We need 200,000 a year of the back of a palm-sized indoor quadcopter, which closes on the lower body at z = 14.2, climbing to 16 at the nose wall (z from the floor, origin midway between the rotors, nose toward -y) and holds down a circuit board whose top is at z = 15.8, with 2.7 mm holes at (±9.3, -14) and (±7.2, 11.3) that 1.2 mm screws pass from below, up to z = 18. Four 6 mm motors at x and y = ±24.75 end at z = 20.4 and push up with 0.12 N each; above them turn 2.7 mm hubs from z = 21.4, and beside them guard struts 1.6 mm wide and 2.3 mm deep leave just above the joint, 22.5° either side of the outward diagonal. Along the ridge it takes a 9.3 x 23.5 mm panel from y = -11.5, and at y = -7.8 a 5.2 mm button with ears up to 6.6 mm over their tips, pressed with up to 30 N. A 7.3 mm collar, up to z = 14.9, joins each guard's struts behind the motor. Together with the lower body, the part closes round the 9 mm neck of a nose bezel, centred at z = 16 behind y = -21.5, and round a charging socket at the tail, 8 mm wide and up to z = 15.3. The two also share a 3 mm peg on the outer side of each motor, centred at z = 14.5, on which a cap with a 3.1 mm bore is pressed, its rim 4.5 mm from the motor's axis.

This part is a lid that must trap several loose pieces at once. I make it in ABS, injection moulded, with 1 mm walls, so that the core forms the room, the bosses and the strut notches in one pull.

A 1 mm lid over each motor starts at z = 20.5 and leaves the can 0.1 mm of play. Its 3.7 mm hole clears the hub by 0.5 mm a side. Arched notches open at the joint, so the struts are caught as the part comes down; each roof nips its strut by 0.04 mm.

Four 3.4 mm bosses press on the board. A 0.6 mm spigot on each enters the board's hole, and a 0.95 mm pilot gives the screw 2.8 mm of engagement.

The panel lies in a recess 1.3 mm under the ridge, with 0.1 mm of play all round. Below it, a pocket guides the button's ears, and its floor stops a hard press.

The part in build123d (millimetres):

```python
"""Upper shell."""

import functools
import math
from build123d import *

ROTOR_PITCH = 49.5
POD_XY = ROTOR_PITCH / 2
ARM = POD_XY * math.sqrt(2)
ARM_ANGLES = {"front left": -45, "rear right": 135, "front right": -135, "rear left": 45}
PODS = {name: Rot(0, 0, angle) * Pos(ARM, 0, 0) for name, angle in ARM_ANGLES.items()}  # x points outward
WALL = 1
DRAFT = 1
SEAM = 14.2
FIT = 0.1  # play a side between mouldings
NOSE_Y = -21.5
NOSE_Z = 16
SNOUT_RIM = [(6.5, -23), (6.6, -21.6), (7.5, -20), (9.4, -18.9)]
FRONT_RIM = [(12.6, -18.4), (15.5, -19)]
SIDE_RIM = [(17.7, -13.2), (17.1, -7), (17.1, 0), (16.9, 6.5), (17.5, 12.8)]
TAIL_RIM = [(0, 16.1), (6.5, 16), (12.8, 17.2)]
ARM_ROWS = [(26.5, 2.4), (30, 2.7), (33.5, 3.2)]  # from the centre, half width
RIDGE_ROWS = [0, 11, 21]  # where the body's sections cross the line of an arm
SNOUT_ROWS = [0, -12, -19, -23]  # and the centre line
SPINE_Y, SPINE_Z = -10.5, 23.8  # the highest point of the back
SPINE_R, SPINE_NOSE_R = 64, 48  # behind it, where the panel follows it, and ahead of it
SPINE_HALF_W = 7.1
DECK = [(-30, 17.5), (-23, 18.4), (-16, 20), (-8, 20.9), (0, 20.6), (8, 19.6), (16, 18.1), (30, 17)]  # y, z beside the spine
BELLY = [(-30, 12), (-22, 9.7), (-16, 7.4), (-8, 7.1), (0, 7.1), (8, 7.3), (16, 8.2), (30, 11)]  # y, z
ARM_TOP, ARM_BOTTOM = 17.5, 11.3
ARM_BLEND = (18, 28.5)  # from the centre, where the body runs out into an arm
SHOULDER = {1: 1.6, -1: 1.3}  # how widely the back and the belly roll off to the seam
SNOUT_SHOULDER = 3.5
POD_D = 8.6
POD_END_D = 8.2
POD_TOP, POD_BOTTOM = 21.5, 2
POD_BULGE = 0.7  # toward the arm, over the leads
POD_BLEND = 2.6
POD_TOP_EDGE, POD_BOTTOM_EDGE = 0.3, 0.7
POD_HOLE_D = 3.7
BORE_D = 6.1  # for the 6 mm can, at its seat
CAP_Z = 14.5
CAP_SEAT = 4.5
CAP_BOSS_D = 5.5  # the pod swells to a round, flat seat for it
PEG_D, PEG_END = 3, 7  # part of it on each shell, so that the cap binds them like a ferrule
PEG_RIBS_D, PEG_RIB_LAND = 3.2, 0.1  # over four narrow ribs along it, which give way and spare the cap
MOTOR_D, MOTOR_L = 6, 15
POD_LID = POD_TOP - WALL
MOTOR_Z = POD_LID - FIT
MOTOR_SEAT = MOTOR_Z - MOTOR_L
STRUT_ANGLE = 22.5
STRUT_ROOT = (0.9, 3)  # where it runs into the collar
STRUT_ROWS = [(2.9, 15.35, 1.6, 2.3), (13.7, 16.9, 1.5, 1.9), (24.6, 18.8, 1.35, 1.55)]  # along it, height, width, depth
STRUT_NIP = 0.04  # the socket's roof bears on its root
COLLAR_D, COLLAR_BACK = 7.3, 0.25  # a band that joins the struts behind the can, inside the pod; its centre lies toward the arm
COLLAR_H, COLLAR_SUNK = 1.6, 0.9  # it lies in a rebate of each shell, so deep in the lower one
COLLAR_END = 1.9  # outward of the motor axis; the rebate's ends set the guard's direction
COLLAR_PLAY = 0.04  # in the shells, which so take a knock before the can does
BEZEL_D = 13
BEZEL_NECK_D = 9
PANEL_W, PANEL_FRONT, PANEL_REAR = 9.3, -11.5, 12
PANEL_FRONT_R, PANEL_REAR_R = 2.2, 3
PANEL_PROUD = 0.7
PANEL_SUNK = 1.3  # its seat, under the spine
VENT_W = 1.1
VENT_PITCH = 3.4
VENT_X = 2.5
VENT_SIDE_Y = -2.9
BUTTON_Y = -7.8
BUTTON_D = 5.2
BUTTON_PLAY = 0.15
EAR_SPAN, EAR_W, EAR_T = 6.6, 2.4, 1.2  # two ears, caught between the panel and a pocket of the shell
BUTTON_LIFT = 0.3  # free play, so that no tolerance holds the switch down
BUTTON_TRAVEL = 0.35  # until the switch bottoms: it clicks after 0.25 and within 0.35
BUTTON_SPARE = 0.2  # on to the pocket's floor, which so stops no button short of its click, and still takes a hard push off the board
BOARD_Z, BOARD_T = 15, 0.8
BOARD_TOP = BOARD_Z + BOARD_T
BOARD_W = 30
BOARD_REAR = 14.6
BOARD_PLAY = 0.25  # behind its rear edge, in a relief of the upper shell
SCREWS = [(side * x, y) for x, y in ((9.3, -14), (7.2, 11.3)) for side in (1, -1)]
SCREW_L = 4
PILOT_D, BOSS_D = 0.95, 3.4
SPIGOT_D, SPIGOT_L = 2.5, 0.6  # each boss reaches into its hole in the board
WELL_FLOOR = 1
SCREW_Z = BOARD_Z - WELL_FLOOR
SOCKET_W, SOCKET_L, SOCKET_H = 7.4, 5, 2.45  # micro-USB B, Amphenol 10118194
SOCKET_FLARE = 0.3
SOCKET_MOUTH_Y = 15.4  # the plug's grip stops 1.3 short of it, clear of the tail
UP = (Align.CENTER, Align.CENTER, Align.MIN)
DOWN = (Align.CENTER, Align.CENTER, Align.MAX)
LEAN = math.tan(math.radians(DRAFT))


def curve(points, parameters=None):
    """A smooth curve through the points, as a function of their number."""
    spline = Edge.make_spline([Vector(*p) for p in points], parameters=parameters or list(range(len(points)))).geom_adaptor()
    return lambda t: Vector(spline.Value(t))


def profile(rows):
    """A smooth function through the rows (place, value)."""
    line = curve(rows, [place for place, _ in rows])
    return lambda place: line(place).Y


def ease(value, start, end):
    return 0.5 + 0.5 * math.erf(2.6 * ((value - start) / (end - start) - 0.5))


def on_arm(end, along, across=0):
    """A place in plan on the left front (end -1) or left rear (end 1) arm."""
    return (along + across) / math.sqrt(2), end * (along - across) / math.sqrt(2)


def spine_height(y):
    radius = SPINE_R if y > SPINE_Y else SPINE_NOSE_R
    return SPINE_Z - radius + math.sqrt(radius ** 2 - (y - SPINE_Y) ** 2)


deck_height, belly_height = profile(DECK), profile(BELLY)
EAR_TOP = spine_height(BUTTON_Y + EAR_W / 2) + PANEL_PROUD - WALL - BUTTON_LIFT
BUTTON_STOP = EAR_TOP - EAR_T - BUTTON_TRAVEL - BUTTON_SPARE
NOSE_RAMP = (NOSE_Z - SEAM) / (SNOUT_RIM[-1][1] - NOSE_Y - WALL / 2)  # the seam climbs to the bezel's axis


def crown(x, y, side):
    """Height of the back (side 1) or the belly (side -1), before it rolls off to the seam."""
    in_arm = ease(math.hypot(x, y), *ARM_BLEND) * ease(x, SPINE_HALF_W, SIDE_RIM[2][0])
    body = belly_height(y) if side < 0 else deck_height(y) + (spine_height(y) - deck_height(y)) * math.exp(-abs(x / SPINE_HALF_W) ** 3.5)
    return body + ((ARM_TOP if side > 0 else ARM_BOTTOM) - body) * in_arm


def rim_point(rim, t, ridge, inset):
    way, ahead = (ridge - rim(t)).normalized(), (rim(t + 0.001) - rim(t - 0.001)).normalized()
    return rim(t) + way * (inset / way.cross(ahead).length)


def flank(foot, ridge, side, inset, rise=0.0, roundness=0.0):
    """Half a section: it leaves the seam upright, with draft, and rolls over to the ridge."""
    span, points = (ridge - foot).length, []
    shoulder = SHOULDER[side] + (SNOUT_SHOULDER - SHOULDER[side]) * roundness
    for u in (k / 16 for k in range(17)):
        run = span * u * u * (2 - u)
        lift = math.sqrt((math.cosh(span / shoulder) - math.cosh((span - run) / shoulder)) / (math.cosh(span / shoulder) - 1))
        spot = foot + (ridge - foot) * ((run + 8 * LEAN * lift * (1 - run / span)) / span)
        points.append((spot.X, spot.Y, (SEAM + rise) * (1 - lift) + (crown(spot.X, spot.Y, side) - side * inset) * lift))
    return Edge.make_spline(points, parameters=list(range(17)))


def stations(last, count):
    return [last * (1 - math.cos(math.pi * k / count)) / 2 for k in range(count + 1)]


def closed(edges):
    """The flat face of an open run of edges, shut by a line."""
    run = Wire(edges)
    return Face(Wire([*run.edges(), Edge.make_line(run @ 1, run @ 0)]))


@functools.cache
def skin(side, inset=0.0):
    """The body above (side 1) or below (side -1) the seam: four arms and the snout, each lofted outward from the centre. With inset, the room inside."""
    front = curve(SNOUT_RIM + FRONT_RIM + [on_arm(-1, s, -w) for s, w in ARM_ROWS])
    left = curve([on_arm(-1, s, w) for s, w in ARM_ROWS[::-1]] + SIDE_RIM + [on_arm(1, s, w) for s, w in ARM_ROWS])
    half_tail = TAIL_RIM + [on_arm(1, s, -w) for s, w in ARM_ROWS]
    tail = curve([(-x, y) for x, y in half_tail[:0:-1]] + half_tail)
    rows = RIDGE_ROWS + [s for s, _ in ARM_ROWS]
    last, snout_last = len(rows) - 1, len(SNOUT_ROWS) - 1
    along_arm, along_snout = profile(list(enumerate(rows))), profile(list(enumerate(SNOUT_ROWS)))
    faces = []
    for end, rim, first in ((-1, front, snout_last), (1, tail, last)):
        sections = []
        for t in stations(last, 18):
            ridge = Vector(on_arm(end, along_arm(t)))
            sections.append(Wire([flank(rim_point(*place, ridge, inset), ridge, side, inset) for place in ((rim, first + t), (left, last + end * t))]))
        faces += [*Shell.make_loft(sections).faces(), closed(sections[-1].edges())]
    faces += [face.mirror(Plane.YZ) for face in faces]
    root = rim_point(front, snout_last, Vector(0, 0), inset)
    ramp = 0 if inset and side > 0 else NOSE_RAMP
    sections = []
    for t in stations(snout_last, 12):
        ridge = Vector(0, along_snout(t))
        foot = rim_point(front, snout_last - t, ridge, inset)
        half = flank(foot, ridge, side, inset, ramp * (root.Y - foot.Y), math.sin(t / snout_last * math.pi / 2) ** 2)
        sections.append(Wire([half, half.mirror(Plane.YZ)]))
    snout = [*Shell.make_loft(sections).faces(), closed(sections[-1].edges())]
    on_seam = lambda some, slope: [e for f in some for e in f.edges() if abs((e @ 0.5).Z - SEAM - slope * (root.Y - (e @ 0.5).Y)) < 1e-5]
    parting = [closed(on_seam(faces, 0)), closed(on_seam(snout, ramp))]
    return Solid(Shell(faces + snout + parting))


def half_pod(side):
    """The outside of a pod above or below the seam."""
    with BuildPart() as pod:
        with BuildSketch(Plane.XY.offset(SEAM)), Locations((-POD_BULGE / 2, 0)):
            Ellipse((POD_D + POD_BULGE) / 2, POD_D / 2)
        if side > 0:
            with BuildSketch(Plane.XY.offset(POD_TOP)):
                Circle(POD_END_D / 2)
        else:
            with BuildSketch(Plane.XY.offset(POD_BOTTOM)), Locations((-POD_BULGE / 2, 0)):
                Ellipse((POD_END_D + POD_BULGE) / 2, POD_END_D / 2)
        loft()
        end = pod.faces().sort_by(Axis.Z)[-1 if side > 0 else 0]
        chamfer(end.edges(), POD_TOP_EDGE if side > 0 else POD_BOTTOM_EDGE)
    return pod.part


def half_peg(side):
    """The seat of a cap and the ribbed peg that it is pressed on, split at the seam."""
    with BuildPart() as peg:
        with BuildSketch(Plane.YZ.offset(CAP_SEAT)), Locations((0, CAP_Z)):
            RegularPolygon((PEG_RIBS_D + PEG_RIB_LAND) / 2, 4, rotation=45)
            Circle(PEG_RIBS_D / 2, mode=Mode.INTERSECT)
            Circle(PEG_D / 2)
        extrude(amount=PEG_END - CAP_SEAT)
        with Locations(Plane.YZ.offset(PEG_END).shift_origin((PEG_END, 0, CAP_Z))):
            Cone(PEG_D / 2 - 0.4 + PEG_END, PEG_D / 2 - 0.4, PEG_END, align=DOWN, mode=Mode.INTERSECT)  # lead-in
        with Locations(Plane.YZ.offset(CAP_SEAT).shift_origin((CAP_SEAT, 0, CAP_Z))):
            Cone(CAP_BOSS_D / 2 + 0.3, CAP_BOSS_D / 2, CAP_SEAT - MOTOR_D / 3, align=DOWN)
        split(bisect_by=Plane.XY.offset(SEAM), keep=Keep.TOP if side > 0 else Keep.BOTTOM)
    return peg.part


def pod_root(edge):
    """Whether an edge lies where an arm meets its pod."""
    spot = edge @ 0.5
    return 0.1 < abs(spot.Z - SEAM) < 4 and math.hypot(spot.X, spot.Y) < ARM and math.hypot(abs(spot.X) - POD_XY, abs(spot.Y) - POD_XY) < POD_D / 2 + POD_BULGE + 0.3


def outside(side):
    """One half of the aircraft as a solid: body, arms and pods."""
    with BuildPart() as half:
        add(skin(side))
        with Locations(*PODS.values()):
            add(half_pod(side))
        fillet(half.edges().filter_by(pod_root), POD_BLEND)
        with Locations(*PODS.values()):
            add(half_peg(side))
        with BuildSketch(Plane.XZ.offset(-NOSE_Y)), Locations((0, NOSE_Z)):
            Rectangle(1.5 * BEZEL_D, 1.5 * BEZEL_D)
        extrude(amount=BEZEL_D, mode=Mode.SUBTRACT)  # the bezel's seat
    return half.part


def nose_wall():
    """What is left standing across the room at the nose."""
    with BuildPart() as wall:
        with BuildSketch(Plane.XZ.offset(-NOSE_Y - WALL)), Locations((0, NOSE_Z)):
            Rectangle(1.5 * BEZEL_D, 1.5 * BEZEL_D)
        extrude(amount=BEZEL_D)
    return wall.part


def nose_and_tail_openings():
    with BuildPart() as openings:
        with BuildSketch(Plane.XZ.offset(-NOSE_Y - WALL - 0.2)), Locations((0, NOSE_Z)):
            Circle(BEZEL_NECK_D / 2 + FIT)
        extrude(amount=2 * WALL)
        with Locations((0, SOCKET_MOUTH_Y, BOARD_Z - SOCKET_H / 2)):
            Box(SOCKET_W + 2 * SOCKET_FLARE + 3 * FIT, SOCKET_L, SOCKET_H + 2 * SOCKET_FLARE + 3 * FIT)  # charging port
    return openings.part


def panel_prism(grow, low, high):
    """The panel's outline, grown all round, between two arcs at these heights over the spine."""
    with BuildPart() as prism:
        with BuildSketch(Plane.XY.offset(SEAM)) as outline:
            with Locations((0, (PANEL_FRONT + PANEL_REAR) / 2)):
                Rectangle(PANEL_W + 2 * grow, PANEL_REAR - PANEL_FRONT + 2 * grow)
            fillet(outline.vertices().group_by(Axis.Y)[0], PANEL_FRONT_R + grow)
            fillet(outline.vertices().group_by(Axis.Y)[-1], PANEL_REAR_R + grow)
        extrude(amount=SPINE_Z + high + 1 - SEAM)
        with BuildSketch(Plane.YZ), Locations((SPINE_Y, SPINE_Z - SPINE_R)):
            Circle(SPINE_R + high)
            Circle(SPINE_R + low, mode=Mode.SUBTRACT)
        extrude(amount=PANEL_W, both=True, mode=Mode.INTERSECT)
    return prism.part


def motor_bore(side):
    """The room for the can in half a pod, with its draft."""
    end = POD_LID if side > 0 else POD_BOTTOM + WALL
    seat = POD_LID if side > 0 else MOTOR_SEAT
    with BuildPart() as bore:
        with BuildSketch(Plane.XZ):
            Polygon((0, end), *[(BORE_D / 2 + side * (seat - z) * LEAN * 0.6, z) for z in (end, SEAM - side)], (0, SEAM - side), align=None)
        revolve(axis=Axis.Z)
    return bore.part


def upright(origin, angle):
    """An upright plane that faces this way in plan; its y is the height over the floor."""
    way = Vector(1, 0).rotate(Axis.Z, angle)
    return Plane(origin, x_dir=Vector(0, 0, 1).cross(way), z_dir=way)


def strut_plane(hand):
    return upright((STRUT_ROOT[0], hand * STRUT_ROOT[1]), hand * STRUT_ANGLE)


def collar(play=0.0):
    """The band that joins a guard's struts behind the can, as a solid; with play, its rebate in the shells."""
    with BuildPart() as ring:
        with Locations((-COLLAR_BACK, 0, SEAM - COLLAR_SUNK - play)):
            Cylinder(COLLAR_D / 2 + play, COLLAR_H + 2 * play, align=UP)
        chamfer(ring.edges().filter_by(GeomType.CIRCLE), 0.45, 0.12, reference=ring.faces().filter_by(GeomType.CYLINDER)[0])  # lead-in
        split(bisect_by=Plane.YZ.offset(COLLAR_END + play), keep=Keep.BOTTOM)
    return ring.part


def guard_socket():
    """The room for a guard in an upper pod: its collar's rebate, and two arches whose mouths lead the struts in."""
    run, z, width, depth = STRUT_ROWS[0]
    half = width / 2 + COLLAR_PLAY
    with BuildPart() as socket:
        add(collar(COLLAR_PLAY))
        for hand in (1, -1):
            with BuildSketch(strut_plane(hand).offset(-COLLAR_PLAY)), Locations((0, SEAM)):
                SlotOverall(2 * (z - SEAM + depth / 2 - STRUT_NIP), 2 * half, rotation=90)
                RegularPolygon(half + 0.15, 4)
            extrude(amount=run)
    return socket.part


with BuildPart() as room:
    add(skin(1, WALL))
    add(nose_wall(), mode=Mode.SUBTRACT)
    with BuildSketch(Plane.XY.offset(BOARD_TOP + FIT)), Locations((0, BOARD_REAR + BOARD_PLAY)):
        Rectangle(BOARD_W, WALL, align=(Align.CENTER, Align.MAX))
    extrude(amount=SEAM - BOARD_TOP - FIT, taper=-DRAFT)  # relief for the board's rear edge
    add(panel_prism(WALL, -PANEL_SUNK - WALL, 1), mode=Mode.SUBTRACT)  # floor of the panel's recess
    with Locations((0, BUTTON_Y, BUTTON_STOP - WALL)):
        Cylinder(EAR_SPAN / 2 + WALL, SPINE_Z - BUTTON_STOP + 2 * WALL, align=UP, mode=Mode.SUBTRACT)  # guide and stop of the button
    with Locations(*[(x, y, BOARD_TOP) for x, y in SCREWS]):
        Cone(BOSS_D / 2, BOSS_D / 2 + 8 * LEAN, 8, align=UP, mode=Mode.SUBTRACT)  # screw bosses
    with Locations(*PODS.values()):
        add(motor_bore(1))
with BuildPart() as shell:
    add(outside(1))
    add(room.part, mode=Mode.SUBTRACT)
    add(nose_and_tail_openings(), mode=Mode.SUBTRACT)
    with Locations(*PODS.values()):
        add(guard_socket(), mode=Mode.SUBTRACT)
        with Locations((0, 0, MOTOR_Z - 0.5)):
            Cylinder(POD_HOLE_D / 2, 2 * WALL, align=UP, mode=Mode.SUBTRACT)
    add(panel_prism(FIT, -PANEL_SUNK, 2), mode=Mode.SUBTRACT)
    with BuildSketch(Plane.XY.offset(BOARD_TOP + 1)):  # holes under the panel
        with Locations((0, VENT_SIDE_Y + 1.8 * VENT_PITCH)):
            RectangleRounded(2 * VENT_X + VENT_W + 0.6, 4.2 * VENT_PITCH, 1.5)
        with Locations((0, BUTTON_Y)):
            Circle(BUTTON_D / 2 + BUTTON_PLAY)
    extrude(amount=SPINE_Z - BOARD_TOP, mode=Mode.SUBTRACT)
    with Locations((0, BUTTON_Y, BUTTON_STOP)):
        Box(EAR_SPAN + 2 * BUTTON_PLAY, EAR_W + 2 * BUTTON_PLAY, 2 * EAR_T, align=UP, mode=Mode.SUBTRACT)  # pocket of its ears
    for x, y in SCREWS:  # spigots and pilot holes
        with Locations((x, y, BOARD_TOP - SPIGOT_L)):
            Cone(SPIGOT_D / 2 - 2.5 * FIT, SPIGOT_D / 2, SPIGOT_L, align=UP)
            Cylinder(PILOT_D / 2, max(crown(abs(x), y, 1) - WALL - 0.2, SCREW_Z + SCREW_L + 0.5) - BOARD_TOP + SPIGOT_L, align=UP, mode=Mode.SUBTRACT)

result = shell.part
```
